Please design the stub axle for a tracked vehicle's road wheels. There are eight on a machine, so 40 a year.

Distances run outward from the hull wall's outer face. The wall is 5 mm steel with a 20.3 mm hole, backed inside by a welded 10 mm rail with a 14 mm hole. The inside can be reached with a spanner. The wheel turns on a sealed double-row bearing, 25 x 52 x 20.6 mm, centred at 65 mm. The axle must hold the bearing's inner ring both ways.

The wheel's hollow inner side begins at 25 mm and is at least 140 mm wide. Its hub begins at 50 mm, with an opening of 46 mm round the axle. The track's outer edge is at 125 mm.

On rough ground one wheel may carry half the machine, 2.3 kN. Mud and water reach everything outside the wall.

The wheel hangs out on one side, so the wall joint sees 2.3 kN × 65 mm = 150 N m. A 45 mm face bears on the wall, and a 20 mm spigot, 4.5 mm long, centres it in the hole without reaching the rail. An M12 thread, 25 mm deep, takes a screw from inside. Tightened to 35 kN, it keeps that face closed up to about 235 N m.

From 25 to 40 mm out the body tapers from 45 to 32 mm, which passes the wheel hub's opening. The 32 mm part ends in a shoulder for the bearing's inner ring. A groove for a standard 25 mm circlip holds the ring's other side. At the start of the 32 mm part the bending stress is only 2.3 kN × 25 mm / 3,217 mm³ = 18 MPa.

C45 bar is turned in two chuckings: journal and groove in the first, spigot and thread in the second. Blackening gives the steel only light protection, and in mud and water it would soon rust. So the fitter greases the journal before the bearing goes on, and coats all steel left bare outside the wall with wax. Mud wears the wax away, so it is renewed whenever the wheel comes off.

CAD program (CadQuery, mm):

```python
"""Stub axle of a road wheel; z runs outward from the hull wall's outer face. With idler set, a clear hole right through takes the thread's place."""

import math
import cadquery as cq

PITCH = {2.5: 0.45, 3: 0.5, 4: 0.7, 5: 0.8, 6: 1, 8: 1.25, 10: 1.5, 12: 1.75, 16: 1.5, 20: 1.5}  # M16 and M20 are fine threads
CORE = {2.5: 2.05, 3: 2.5, 4: 3.3, 5: 4.2, 6: 5, 8: 6.8, 10: 8.5, 12: 10.2, 16: 14.5, 20: 18.5}
CLEARANCE = {2.5: 2.9, 3: 3.4, 4: 4.5, 5: 5.5, 6: 6.6, 8: 9, 10: 11, 12: 13.5}
DRILL_POINT = 140
LEAD_IN = 0.5
HULL_W = 450
HULL_T = 5
TRACK_X = 290
WHEEL_BEARING = (25, 52, 20.6)
AXLE_D = 45
AXLE_SHOULDER_D = 32
AXLE_SPIGOT_D = 20


def revolved(*points):
    """A solid turned about z, from (radius, z) points."""
    return cq.Workplane("XZ").polyline(points).close().revolve(360, (0, 0, 0), (0, 1, 0))


def blind_hole(d, depth, core, core_depth):
    """The room of a tapped or reamed hole, with the drilled end under it."""
    tip = core_depth + core / 2 / math.tan(math.radians(DRILL_POINT / 2))
    return revolved((0, 0), (d / 2, 0), (d / 2, -depth), (core / 2, -depth), (core / 2, -core_depth), (0, -tip))


def tapped(d, depth):
    return blind_hole(d, depth, CORE[d], depth + 2 * PITCH[d])


WHEEL_Z = TRACK_X - HULL_W / 2  # the track's middle, from the hull's side
BEARING_HALF = WHEEL_BEARING[2] / 2
AXLE_SPIGOT, AXLE_END = HULL_T - 0.5, WHEEL_Z + BEARING_HALF + 5


def axle_body():
    spigot, body, shoulder, journal = AXLE_SPIGOT_D / 2, AXLE_D / 2, AXLE_SHOULDER_D / 2, WHEEL_BEARING[0] / 2
    near, far = WHEEL_Z - BEARING_HALF, WHEEL_Z + BEARING_HALF
    clip = [(journal, far), (23.9 / 2, far), (23.9 / 2, far + 1.3), (journal, far + 1.3)]  # groove for DIN 471 25 x 1.2
    return revolved((0, -AXLE_SPIGOT), (spigot - LEAD_IN, -AXLE_SPIGOT), (spigot, LEAD_IN - AXLE_SPIGOT), (spigot, 0), (body, 0), (body, 25), (shoulder, 40), (shoulder, near), (journal, near), *clip,
                    (journal, AXLE_END - 1), (journal - 1, AXLE_END), (0, AXLE_END))


idler = False

axle = axle_body()
if idler:
    axle = axle.faces("<Z").workplane().hole(CLEARANCE[12])
else:
    axle = axle.cut(tapped(12, 25).rotate((0, 0, 0), (0, 1, 0), 180).translate((0, 0, -AXLE_SPIGOT)))

result = axle
```
